- Joins a machine's bridge beam to the post under each end, so that the beam can be taken off and put back in the same place.
- Datum: the joint's centre. x runs along the beam, y across it.
- Above: a steel tube, 150 mm wide in y, to which the pad belongs for good. The tube carries a steel face plate on its front, whose lower edge lies on the pad from y -98 to -75: over the pad's whole length at the beam's right end, and from x -20 inward at its left end.
- Below: a 20 mm steel flange with 13.5 mm holes at x ±40, y ±98 for M12 x 35 screws from beneath, and two 10 mm dowels at x 0, y ±98. The post under it is 150 mm wide in y.
- Loads on each pad: 1.2 kN down, and 900 N along x when the head hits its end stop.
- Flatness sets how level the beam lies.
- 200 a year.

The screws come up beside the post, so the pad has to reach past the beam on both sides. I make it 125 x 240 mm, which leaves about 16 mm of steel outside each screw's hole.

It is 20 mm thick. The screws reach 15 mm into it, 1.25 diameters of thread, and the plate stays stiff where it overhangs the tube. The four M12 holes are tapped, so nobody has to hold nuts beside the beam. At only 10 kN a screw and friction 0.15, the joint holds 6 kN against the 900 N of a crash. The two 10 mm dowels serve for location.

The outline is laser-cut from 25 mm S235 plate, with corners of 10 mm; the extra 5 mm is stock for milling. Welding to the beam pulls the plate out of true, so its face is milled down to 20 mm and its holes drilled and reamed afterwards, with both pads in one plane. The beam's face plate half covers the holes at y -98, so there the drill runs on 5 mm into the plate's lower edge, to give tap and reamer room for their tips.

The model, in FreeCAD:

```python
"""Beam pad."""

import FreeCAD as App
import Part
from FreeCAD import Vector

BOTH = (-1, 1)
FLANGE_T = 20


def square(a, b):
    return [(s * a / 2, t * b / 2) for s in BOTH for t in BOTH]


def bores(d, height, centres):
    return [Part.makeCylinder(d / 2, height, Vector(x, y, 0)) for x, y in centres]


FLANGE, FLANGE_HOLES, DOWELS = (125, 240), square(80, 196), [(0, s * 98) for s in BOTH]
hole = 12

w, h = FLANGE
pad = Part.makeBox(w, h, FLANGE_T, Vector(-w / 2, -h / 2, 0))
corners = [e for e in pad.Edges if e.BoundBox.ZLength > FLANGE_T / 2]
pad = pad.makeFillet(10, corners)
pad = pad.cut(bores(hole, FLANGE_T, FLANGE_HOLES) + bores(10, FLANGE_T, DOWELS))

result = pad
Part.show(result)
```
